We need one locating piece for three kinds of joint in a robot boom, each held by an M8 bolt through its middle. Take the outer face of the outer plate as datum.

- Shoulder: an 8 mm plate with a 12 mm hole, then an axle end with a 12 mm seat, 8 mm deep.
- Elbow: the same axle end behind a 5 mm plate.
- Actuator trunnion: a bronze bush of 12 mm bore, 9.9 mm long and flush with the datum, turns on the piece. Behind it a fixed bar has a 12 mm seat whose floor is 12.0 mm in from the datum. Nothing that stands still may rub on the plate, whose thickness varies; leave 0.4 mm.

Each trunnion carries 700 N across the piece, and 1,000 N at peak. Eight an arm, 80 a year.

The bolt should only clamp, so a hollow steel pin takes the shear and brings the holes into line. I turn it from C45 bar in one shape for all three places.

The trunnion sets the length: 12.0 mm to the seat's floor plus 0.4 mm of play makes 12.4 mm. At the elbow this reaches 7.4 mm into the axle, inside its 8 mm seat; at the shoulder it still reaches 4.4 mm.

The shank is 11.95 mm for a running fit in 12 mm, with an 8.4 mm bore for the bolt. The peak of 1,000 N acts about 5 mm out from the bar and bends the shank with 40 MPa, which is low for C45.

A 16 mm flange, 1.6 mm thick, serves as the bolt's washer. Zinc protects the piece, but the shank is left bare because plating would eat into its 0.05 mm of play.

The model, in build123d:

```python
"""Pivot sleeve. z = 0 is the flange's outer face, under the bolt's head, and the shank points inward along +Z.

The plate's outer face, the brief's datum, lies at z = 1.6 at shoulder and elbow, and at z = 2.0 at a trunnion.
"""

from build123d import *

EDGE = 0.4
RUN = 0.05  # play of a running fit, taken off the shaft
WASHER = {3: (3.2, 7, 0.5), 5: (5.3, 10, 1), 6: (6.4, 12, 1.6), 8: (8.4, 16, 1.6)}  # ISO 7089
SLEEVE_D = 12
SLEEVE_L = 12.4


def section(outside, inside=None, edge=EDGE):
    """Half section of a turned piece from z = 0, as (diameter, to z) steps; outer corners are chamfered."""
    def steps(rows):
        return [p for (d, z), z0 in zip(rows, [0, *(z for _, z in rows)]) for p in ((d / 2, z0), (d / 2, z))]
    corners = steps(outside) + steps(inside or [(0, outside[-1][1])])[::-1]
    points = []
    for before, here, after in zip(corners[-1:] + corners, corners, corners[1:] + corners[:1]):
        a, b = Vector(*here) - Vector(*before), Vector(*after) - Vector(*here)
        if here[0] and edge and a.cross(b).Z > 0 and min(a.length, b.length) > 2.2 * edge:
            points += [Vector(*here) - a.normalized() * edge, Vector(*here) + b.normalized() * edge]
        else:
            points.append(Vector(*here))
    return Plane.XZ * Face(Wire.make_polygon(points))


flange_d = WASHER[8][1]
d = SLEEVE_D
length = SLEEVE_L
size = 8

bore, _, flange = WASHER[size]
with BuildPart() as pin:
    revolve(section([(flange_d, flange), (d - RUN, flange + length)], [(bore, flange + length)], 0.3), Axis.Z)

result = pin.part
```
